In a fine positioner this shaft turns at 150 rpm and moves two bronze nuts by 0.4 mm a turn, pushing 10 N against a further 13.4 N of nut preload, at about 9 N mm. Lengths count from the inner face of a bearing pair with 3 mm bore, 5.2 mm inner rings and 8 mm of stack, clamped by an M3 x 0.35 locknut that ends at 9.9 mm; a pulley with 2 mm bore follows to 16.1 mm, its set screw at 14.8 mm. On the other side the 3 mm nuts work between -13.7 and -32.7 mm in a channel 6.2 mm wide, and nothing supports the far end; 600 a year, greased, in laboratory air.

One end hangs free, so stiffness near the bearings and a true thread matter most. I turn the shaft from ground 303 stainless bar, which runs well against bronze. It is 49.5 mm long.

- **Collar:** the bar's own 5 mm surface stays for 11.5 mm. Its face locates the inner rings, and it clears the 6.2 mm channel by 0.6 mm a side.
- **Drive thread:** 3 x 0.4 mm from -33.5 to -12.7 mm covers the nuts' whole stroke. A 2.4 mm neck lets the tool run out before the collar.
- **Journal:** 3 mm, with the locknut's thread starting 0.5 mm inside the stack so that the nut can clamp it.
- **Tail:** 1.98 mm for the pulley, with a flat from 13.4 mm under the set screw.

Journal and flat are cut while the blank is stout. A centre hole in the tip then supports it for threading.

The part in build123d (millimetres):

```python
"""Leadscrew."""

from math import cos, radians
from build123d import *

BREAK = 0.3
COVER_X = 50.5
SHAFT_D = 2
FLAT = 0.75
BELT_X = 52.8
BELT_PLAY = 0.2
SCREW_D = 3
BEARING_W = 4
NIP = 0.2
STACK, RETAINER_X = 2 * BEARING_W, COVER_X + NIP
BEARING_X = RETAINER_X - STACK
COLLAR_D, COLLAR_L, NECK_D, NECK_L = 5, 11.5, 2.4, 1.2
TIP_AT, LOCK_TO, FLAT_FROM, TAIL_AT = -33.5, BELT_X - BELT_PLAY - BEARING_X, 13.4, 16
TAIL_D, CENTRE_D = SHAFT_D - 0.02, 1.6
CENTRE_L = CENTRE_D * cos(radians(30))
UP = (Align.CENTER, Align.CENTER, Align.MIN)
CUT = Mode.SUBTRACT

with BuildPart() as screw:
    for d, start, end in ((SCREW_D, TIP_AT, -COLLAR_L - NECK_L), (NECK_D, TIP_AT, LOCK_TO), (COLLAR_D, -COLLAR_L, 0),
                          (SCREW_D, 0, LOCK_TO), (TAIL_D, LOCK_TO, TAIL_AT)):
        with Locations((0, 0, start)):
            Cylinder(d / 2, end - start, align=UP)
    chamfer(screw.faces().sort_by(Axis.Z)[0].edges() + screw.faces().sort_by(Axis.Z)[-1].edges(), BREAK)
    with Locations((0, 0, TIP_AT)):
        Cone(CENTRE_D / 2, 0, CENTRE_L, align=UP, mode=CUT)
    with Locations((FLAT, 0, FLAT_FROM)):
        Box(SHAFT_D, SHAFT_D, TAIL_AT, align=(Align.MIN, Align.CENTER, Align.MIN), mode=CUT)

result = screw.part
```
